- Foot of a robot, round its first motor; 3,000 yearly, indoors.
- Datum: joint axis at table level; y back, z up; mm.
- Table: four M8, x ±60, y −10 and 110; two reamed 6 mm reference holes, x 60, y 20 and 80.
- Drive, from above: ring 110 across at z 113, twelve M4 on 100, first at 15°; below it the motor, 60 square, 80 over its flange's corners, plugs back to y 40, down to z 8.
- Cable post: foot 59 × 43 × 5, y 86–129, z 133; M5 at ±23, y 98 and 122, heads 5 high; 20 mm harness inside.
- Rear plate, y 132.5: M4 at (±45, z 14), (±49, 73), (±52, 135); its socket, 57 × 34 at z 113, reaches 2.5 inside, and its four M4 nuts, 8 across at x ±41.5, z 97 and 129, reach 2.
- Front hatch 54.4 × 83.4, seat y −48.5, centre z 62.8; M4 at ±18, ±36.3.
- Bottom plate 95 wide, y −55.7 to 128, top z 5.5: M4 at (±35, −33.5), (±43, 40), (±43, 112).
- Arm above z 144; its stop, 13 across at radius 66, reaches z 136 and lands just past ±140°.
- Loads: 137 N m about the axis, 45 N m tilt.

Five openings into one hollow, with undercuts behind most of them, rule out a plain two-part die. I cast the base in A356 round a sand core, with 6 mm walls, and heat treat it to T6. Milling leaves less in places, among them 3.5 mm round the drive's bore, 2.7 mm between the post's pocket and the rear face, and 2 mm between that pocket and the recess behind the socket.

It stands on two rails, so only two strips about 16 mm wide are milled to sit on the table. The drive drops into a bore of 110.05 mm onto a ledge 12 mm thick, which leaves depth for ten of the twelve M4 threads. In front the hatch's recess rises to z = 105.3 and leaves 113 − 105.3 = 7.7 mm, so the two holes there, drilled 9.1 mm deep, break into it. The M4 × 30 screws pass through 23.5 mm of the drive and enter 30 − 23.5 = 6.5 mm, so these two still hold.

The post's foot is sunk into a pocket. Foot and screw heads then end at 133 + 5 + 5 = 143 mm, 1 mm under the arm.

The rim round the bottom opening is 5.5 mm thick after milling, too little for 8 mm of M4 thread. A boss rises to z = 18 over each screw instead of thickening the whole rim. The arm's stop lands on the rear block, which rises to z = 142.5. Soles, rear face, seats, post pocket and bottom rebate are machined.

The part in build123d (millimetres):

```python
"""Base."""

import math
from collections import namedtuple
from functools import cache
from build123d import *

UP, DOWN, FRONT, BACK = (0, 0, 1), (0, 0, -1), (0, -1, 0), (0, 1, 0)
PITCH = {3: 0.5, 4: 0.7, 5: 0.8, 8: 1.25}  # ISO metric coarse
CLEAR = {3: 3.4, 4: 4.5, 5: 5.5, 8: 9}  # ISO 273 medium
LEAD_IN, EDGE_BREAK = 0.5, 0.4  # chamfers on seats, and on milled edges that a hand meets
STOCK, CORE_PRINT = 1, 18  # left on cast faces that are machined; length of a sand core's prints
EDGE_R, CAST_R, WINDOW_R = 2, 3, 5  # radii on the castings


def polar(radius, angle, centre=(0, 0)):
    return (centre[0] + radius * math.cos(math.radians(angle)), centre[1] + radius * math.sin(math.radians(angle)))


def bolt_circle(diameter, count, start=0, centre=(0, 0)):
    return [polar(diameter / 2, start + 360 * k / count, centre) for k in range(count)]


def both_sides(*points, flip=1):
    """Each point and its mirror image; flip is the coordinate that changes sign."""
    return [tuple(side * v if k == flip else v for k, v in enumerate(p)) for p in points for side in (1, -1)]


def level(z, points):
    return [(x, y, z) for x, y in points]


def upright(y, points):
    return [(x, y, z) for x, z in points]


def slope(degrees):
    return math.tan(math.radians(degrees))


Holes = namedtuple("Holes", "at way d depth kind", defaults=["drill"])
Servo = namedtuple("Servo", "square corner flange length encoder pilot circle screw screws shaft reach key end_screw brake", defaults=[0])
LARGE_SERVO = Servo(60, 80, 7, 103, 22, 50, 70, 5, 4, 14, 30, 5, 5)  # 400 W, 60 mm frame
Reducer = namedtuple("Reducer", "ratio od ring_h spline_d spline_h pitch_d ring_circle spline_circle screw sink brim_seal spline_seal gap servo")
SHOULDER_GEAR = Reducer(50, 110, 19.5, 85, 10, 63.5, 100, 77, 4, 7, 90, 67, 13, LARGE_SERVO)  # hat type, size 25
RING_SCREWS = 12
RING_START = 15
BASE_FRONT, BASE_REAR, BASE_WALL = -58.5, 132.5, 6
BASE_UNDER, DECK_Z, BLOCK_Z, BLOCK_Y = 4, 132, 142.5, 57.5
BASE_ROWS = [(-12, 50.1), (4, 50.3), (20, 50.7), (36, 51.7), (52, 53.2), (68, 54.8), (84, 56.4), (100, 57.8), (116, 58.5), (132, 58.5), (148, 58.5)]  # height, half width
RAIL_ROOT, RAIL_IN, RAIL_OUT, RAIL_H, RAIL_FRONT, RAIL_REAR = 44, 53, 70, 11, -29.5, 131
GUARD_Y, GUARD_HALF, BLOCK_DRAFT, RAIL_DRAFT = 49, 31, 1, 1.2
TABLE_SQUARE, TABLE_FRONT = 120, -10  # four M8 on 120 x 120
TABLE_ROWS, BOLT_SEAT_W, BOLT_SEAT_Z = (TABLE_FRONT, TABLE_FRONT + TABLE_SQUARE), 17, 10.7
SEAT_Z = 113
SEAT_UNDER = 101
MOTOR_WAY = 84
SEAT_D = SHOULDER_GEAR.od + 0.05
FRAME_T, FLOOR_LIP, FLOOR_LIP_Z, HATCH_FRAME = 10, 12.5, 11, 8.5  # rims round the rear, bottom and front openings
LIP_BOSS_W, LIP_BOSS_Z, LIP_BOSS_DRAFT = 12, 18, 10  # the bottom rim is little thicker than the wall, and has a boss over each screw
ROOF_T, POST_BOSS_T, CABLE_WAY_W = 7, 9, 28
REAR_WINDOW, HATCH_WINDOW = (39, 49), (40, 56)  # half widths below and above; width and height
HATCH_W = 54.4
HATCH_H = 83.4
HATCH_R = 4
HATCH_Z = 62.8
HATCH_Y = -48.5
HATCH_GAP = 0.8
HATCH_SCREWS = both_sides((18, HATCH_Z + 36.3), (18, HATCH_Z - 36.3), flip=0)
MARK_D, MARK_H = 1.5, 6
SKIN_T = 1.5
SHEET_PLAY = 0.5
CAST_PLAY = 0.8
BOTTOM_HALF, BOTTOM_REAR = 47.5, 128
BOTTOM_SCREWS = both_sides((35, -33.5), (43, 40), (43, 112), flip=0)
REAR_SCREWS = both_sides((45, 14), (49, 73), (52, 135), flip=0)
FOOT_Z = 133
FOOT_HALF = 29.5
FOOT_FRONT = 86
FOOT_R = 6.5
FOOT_SCREWS = both_sides((23, 98), (23, 122), flip=0)
MAIN_AT = (0, 113)
MAIN_SCREWS = both_sides((41.5, MAIN_AT[1] + 16), (41.5, MAIN_AT[1] - 16), flip=0)
RELIEF_D, RELIEF_DEPTH = 12, 3  # in the base, behind the main socket's upper nuts
INSERT_ROOM, INSERT_ROOM_DEPTH = (66, 36), 6  # in the base, behind its insert
POST_BACK = 129


def ring_points(gear, centre=(0, 0)):
    return bolt_circle(gear.ring_circle, RING_SCREWS, RING_START, centre)


BASE_HOLES = {
    "reducer": Holes(level(SEAT_Z, ring_points(SHOULDER_GEAR)), DOWN, 4, 8, "tap"),
    "post": Holes(level(FOOT_Z, FOOT_SCREWS), DOWN, 5, 9, "tap through"),
    "table": Holes(level(0, both_sides(*((TABLE_SQUARE / 2, y) for y in TABLE_ROWS), flip=0)), UP, CLEAR[8], RAIL_H + 0.5),
    "reference": Holes(level(0, [(TABLE_SQUARE / 2, 20), (TABLE_SQUARE / 2, 80)]), UP, 6, 5, "ream"),
    "bottom plate": Holes(level(BASE_UNDER + SKIN_T, BOTTOM_SCREWS), UP, 4, 8, "tap"),
    "connector plate": Holes(upright(BASE_REAR, REAR_SCREWS), FRONT, 4, 7.2, "tap"),
    "hatch": Holes(upright(HATCH_Y, HATCH_SCREWS), BACK, 4, 8.5, "tap through"),
}


def turned(*profile):
    """A solid of revolution about z, from (radius, z) corners."""
    return Solid.revolve(Face(Wire.make_polygon([(r, 0, z) for r, z in profile])), 360, Axis.Z)


def drill_size(holes):
    return round({"tap": holes.d - PITCH.get(holes.d, 0), "ream": holes.d - 0.2}.get(holes.kind.split()[0], holes.d), 1)


def drill_depth(holes):
    """How deep the drill's full diameter goes."""
    return holes.depth + {"tap": 1.6 * PITCH.get(holes.d, 0), "ream": 1}.get(holes.kind, 0)


def seats(holes, above=0):
    """A place on each hole's axis, so far above its mouth, with z pointing out."""
    return [Plane(Vector(p) - Vector(holes.way) * above, z_dir=-Vector(holes.way)).location for p in holes.at]


def drill(*patterns):
    """Cuts the holes from the part that is being built; blind ones end in the drill's point."""
    cutters = []
    for holes in patterns:
        r, core, deep = holes.d / 2, drill_size(holes) / 2, drill_depth(holes)
        end = [(0, -deep - core * slope(20))] if holes.kind in ("tap", "ream", "blind") else [(0, -deep)]
        pilot = [(core, -holes.depth), (core, -deep)] if deep > holes.depth else []
        cutter = turned((0, 0.01), (r, 0.01), (r, -holes.depth), *pilot, *end)
        cutters += [place * cutter for place in seats(holes)]
    add(cutters, mode=Mode.SUBTRACT)


def cone(centre, d, tip, root, draft=2, edge=0):
    """A drafted boss or pocket: d across at its tip, wider toward its root; edge: the radius round its tip."""
    body = Pos(*centre) * turned((0, tip), (d / 2, tip), (d / 2 + abs(root - tip) * slope(draft), root), (0, root))
    return body.fillet(edge, body.edges().filter_by(GeomType.CIRCLE).sort_by_distance((*centre, tip))[:1]) if edge else body


def rod(d, z0, z1, centre=(0, 0)):
    return cone(centre, d, z0, z1, 0)


def flats(part, axis, *places):
    """The flat faces square to an axis, at these places along it."""
    return [f for f in part.faces().filter_by(axis) if any(abs(f.center().dot(axis.direction) - at) < 0.01 for at in places)]


def prism(outline, start, end, draft=0):
    """An outline, drawn out from one height to another, leaning in by the draft."""
    face = Pos(0, 0, start) * outline.face()
    if not draft:
        return Solid.extrude(face, (0, 0, end - start))
    return Solid.extrude_taper(face if face.normal_at().Z * (end - start) > 0 else -face, (0, 0, end - start), draft)


def across(profile, half, draft=0):
    """A side profile (y, z), drawn out to both sides of the middle plane."""
    if not draft:
        return Plane.YZ * prism(profile, -half, half)
    side = Plane.YZ * prism(profile, 0, half, draft)
    return side.fuse(side.mirror(Plane.YZ))


def outline(corners, radius=0):
    """A polygon with round corners; a corner may bring its own radius."""
    with BuildSketch(mode=Mode.PRIVATE) as sketch:
        Polygon(*[c[:2] for c in corners], align=None)
        for c in corners:
            if r := (c[2] if len(c) > 2 else radius):
                fillet(sketch.vertices().sort_by_distance((*c[:2], 0))[0], r)
    return sketch.face() if sketch.face().normal_at().Z > 0 else -sketch.face()


def oblong(x0, x1, y0, y1, radius=0):
    return outline([(x0, y0), (x1, y0), (x1, y1), (x0, y1)], radius)


def window(centre, size, radius=2):
    return oblong(centre[0] - size[0] / 2, centre[0] + size[0] / 2, centre[1] - size[1] / 2, centre[1] + size[1] / 2, radius)


def base_plan(half, inset=0, rear=BASE_REAR + 10):
    """Round at the front, straight at the sides."""
    r, y = half - inset, BASE_FRONT + half
    return Face(Wire([Edge.make_three_point_arc((-r, y), (0, y - r), (r, y)), *Wire.make_polygon([(r, y), (r, rear), (-r, rear), (-r, y)], close=False).edges()]))


@cache
def base_body(inset=0):
    return Solid.make_loft([Pos(0, 0, z) * base_plan(half, inset).outer_wire() for z, half in BASE_ROWS])


def hatch_plan(grow=0):
    return oblong(-HATCH_W / 2 - grow, HATCH_W / 2 + grow, HATCH_Z - HATCH_H / 2 - grow, HATCH_Z + HATCH_H / 2 + grow, HATCH_R + grow)


def foot_plan(grow=0):
    return oblong(-FOOT_HALF - grow, FOOT_HALF + grow, FOOT_FRONT - grow, POST_BACK + grow, FOOT_R + grow)


def bottom_plan(grow=0):
    plan = base_plan(BASE_ROWS[1][1], BASE_ROWS[1][1] - BOTTOM_HALF - grow, BOTTOM_REAR + grow)
    return plan.fillet_2d(6.5 + grow, plan.vertices().group_by(Axis.Y)[-1])


def lip_boss(x, y, front, rear):
    """Takes a screw of the bottom plate. Near the front or the rear wall it runs into that wall, so that no fin of sand stands between them."""
    w = LIP_BOSS_W
    plan = oblong(x - w, x + w, front - w if y - front < w else y - w / 2, rear + w if rear - y < w else y + w / 2)
    boss = prism(plan, LIP_BOSS_Z, FLOOR_LIP_Z - 1, -LIP_BOSS_DRAFT)
    return boss.fillet(EDGE_R, boss.edges().group_by(Axis.Z)[-1].filter_by(Axis.X))


@cache
def base_room():
    """The hollow of the base with its five openings, as the sand core leaves it."""
    front, rear, roof, under_post = HATCH_Y + HATCH_FRAME, BASE_REAR - FRAME_T, BLOCK_Z - ROOF_T, FOOT_Z - POST_BOSS_T
    step, seat, mouth, above = BLOCK_Y + ROOF_T, SEAT_D / 2 - STOCK, SEAT_D / 2 + LEAD_IN, BLOCK_Z + CORE_PRINT
    with BuildPart() as room:
        add(across(outline([(front, FLOOR_LIP_Z, 0), (rear, FLOOR_LIP_Z, 0), (rear, roof), (step, roof), (step, under_post, 0), (MOTOR_WAY / 2, under_post, 0), (MOTOR_WAY / 2, SEAT_UNDER, 0),
                            (front, SEAT_UNDER, 0)], CAST_R), RAIL_OUT))
        add(base_body(BASE_WALL), mode=Mode.INTERSECT)
        add(rod(SHOULDER_GEAR.od + 2 * BASE_WALL, SEAT_UNDER, BLOCK_Z), mode=Mode.SUBTRACT)  # cup of the reducer
        add(prism(oblong(-FOOT_HALF - ROOF_T, FOOT_HALF + ROOF_T, FOOT_FRONT - BASE_WALL, BASE_REAR, WINDOW_R), under_post, BLOCK_Z), mode=Mode.SUBTRACT)  # boss of the post
        add([lip_boss(*at, front, rear) for at in BOTTOM_SCREWS], mode=Mode.SUBTRACT)
        add(turned((0, SEAT_UNDER - 1), (MOTOR_WAY / 2, SEAT_UNDER - 1), (MOTOR_WAY / 2, SEAT_Z + STOCK), (seat, SEAT_Z + STOCK),
                   (seat, DECK_Z - STOCK - LEAD_IN), (mouth, DECK_Z), (mouth, above), (0, above)))  # the seat, with its lead-in
        add(prism(oblong(-CABLE_WAY_W / 2, CABLE_WAY_W / 2, FOOT_FRONT + BASE_WALL, rear, WINDOW_R), under_post - 1, BLOCK_Z))
        add(prism(foot_plan(CAST_PLAY - STOCK), FOOT_Z + STOCK, above))
        add(prism(base_plan(BASE_ROWS[1][1], FLOOR_LIP, rear) & oblong(-RAIL_OUT, RAIL_OUT, front, BASE_REAR), 0, LIP_BOSS_Z + 1))
        add(prism(oblong(-RAIL_IN, RAIL_IN, BASE_FRONT - 5, BASE_REAR + CORE_PRINT), -CORE_PRINT, BASE_UNDER))  # relief between the rails
        low, high = REAR_WINDOW
        add(Plane.XZ * prism(outline([(-low, FRAME_T), (low, FRAME_T), (high, under_post), (-high, under_post)], WINDOW_R), -BASE_REAR - CORE_PRINT, 1 - rear))
        add(Plane.XZ * prism(window((0, HATCH_Z), HATCH_WINDOW, WINDOW_R), -front - 1.5, -HATCH_Y + 2))
        add(Plane.XZ * prism(hatch_plan(HATCH_GAP), -HATCH_Y + STOCK, -BASE_FRONT + CORE_PRINT))
    return room.part


def base_rail():
    low, high = -STOCK - 0.5, RAIL_H + 0.5
    rail = Plane.YZ * prism(outline([(RAIL_FRONT - 0.5, low, 0), (RAIL_REAR + 0.5, low, 0), (RAIL_REAR + 0.5, high), (RAIL_FRONT - 0.5, high)], CAST_R), RAIL_ROOT, RAIL_OUT, RAIL_DRAFT)
    return rail.fillet(EDGE_R, [e for e in rail.faces().sort_by(Axis.X)[-1].edges() if e.center().Z > 0])


def runs_along(edges, z):
    """The long edges that lie at about this height."""
    return [e for e in edges if abs(e.center().Z - z) < 1.5 and e.bounding_box().size.Z < 2 and e.bounding_box().size.Y > 10]


@cache
def base_outside():
    front, rear, low = BASE_FRONT - 10, BASE_REAR + 2 * STOCK, -3 * STOCK
    with BuildPart() as base:
        add(base_body())
        add(across(outline([(front, low), (rear, low), (rear, BLOCK_Z), (BLOCK_Y, BLOCK_Z), (BLOCK_Y, DECK_Z), (front, DECK_Z)]), RAIL_OUT, BLOCK_DRAFT), mode=Mode.INTERSECT)
        fillet([e for z in (DECK_Z, BLOCK_Z) for e in runs_along(base.edges(), z) if abs(e.center().X) > 5], EDGE_R)
        add(across(oblong(GUARD_Y, BLOCK_Y + 3, DECK_Z - 3, BLOCK_Z - 0.5), GUARD_HALF, 1.5))  # guard behind the ring
        add([base_rail(), base_rail().mirror(Plane.YZ)])
        fillet([e for e in runs_along(base.edges(), RAIL_H) if abs(e.center().X) < RAIL_IN - 1], EDGE_R)
        bolt_seats = [Plane.YZ * prism(oblong(y - BOLT_SEAT_W / 2, y + BOLT_SEAT_W / 2, BOLT_SEAT_Z, RAIL_H + 2), RAIL_IN - 0.2, RAIL_OUT + 1, -RAIL_DRAFT) for y in TABLE_ROWS]
        add(bolt_seats + [seat.mirror(Plane.YZ) for seat in bolt_seats], mode=Mode.SUBTRACT)
    return base.part


def insert_room_plan():
    return window(MAIN_AT, INSERT_ROOM, 6.5)


with BuildPart() as base:
    add(base_outside())
    add(base_room(), mode=Mode.SUBTRACT)
    split(bisect_by=Plane.XY)  # soles of the rails
    split(bisect_by=Plane.XZ.offset(-BASE_REAR))  # seat of the connector plate
    extrude(Pos(0, 0, BASE_UNDER + SKIN_T) * bottom_plan(SHEET_PLAY), SKIN_T + 1, dir=DOWN, mode=Mode.SUBTRACT)
    with BuildSketch(Plane.XY.offset(SEAT_Z)):
        Circle(SEAT_D / 2)
    extrude(amount=BLOCK_Z - SEAT_Z + 1, mode=Mode.SUBTRACT)
    extrude(Pos(0, 0, FOOT_Z) * foot_plan(CAST_PLAY), BLOCK_Z - FOOT_Z + 1, dir=UP, mode=Mode.SUBTRACT)
    with BuildSketch(Plane.XZ.offset(-HATCH_Y)):
        add(hatch_plan(HATCH_GAP))
    extrude(amount=2 * STOCK, dir=FRONT, mode=Mode.SUBTRACT)
    with BuildSketch(Plane.XZ.offset(-BASE_REAR)):
        with Locations(*MAIN_SCREWS[:2]):
            Circle(RELIEF_D / 2)
    extrude(amount=RELIEF_DEPTH, dir=FRONT, mode=Mode.SUBTRACT)
    with BuildSketch(Plane.XZ.offset(-BASE_REAR)):
        add(insert_room_plan())
    extrude(amount=INSERT_ROOM_DEPTH, dir=FRONT, mode=Mode.SUBTRACT)
    with BuildSketch(Plane.XY.offset(DECK_Z - MARK_H)):  # origin marks
        with Locations((BASE_FRONT, 0), (-BASE_FRONT, 0)):
            Circle(MARK_D / 2)
    extrude(amount=MARK_H + 1, mode=Mode.SUBTRACT)
    outlines = [face.outer_wire() for face in flats(base, Axis.Z, 0) + flats(base, Axis.Y, BASE_REAR)]
    rebate = [wire for face in flats(base, Axis.Z, BASE_UNDER) for wire in face.inner_wires()]
    pocket = [e for e in base.edges() if e.center().Z > BLOCK_Z - 1 and 0 < abs(e.center().X) < FOOT_HALF + 1 and FOOT_FRONT - 1 < e.center().Y < POST_BACK + 1]
    chamfer([e for wire in outlines + rebate for e in wire.edges()] + pocket, EDGE_BREAK)
    drill(*BASE_HOLES.values())

result = base.part
```
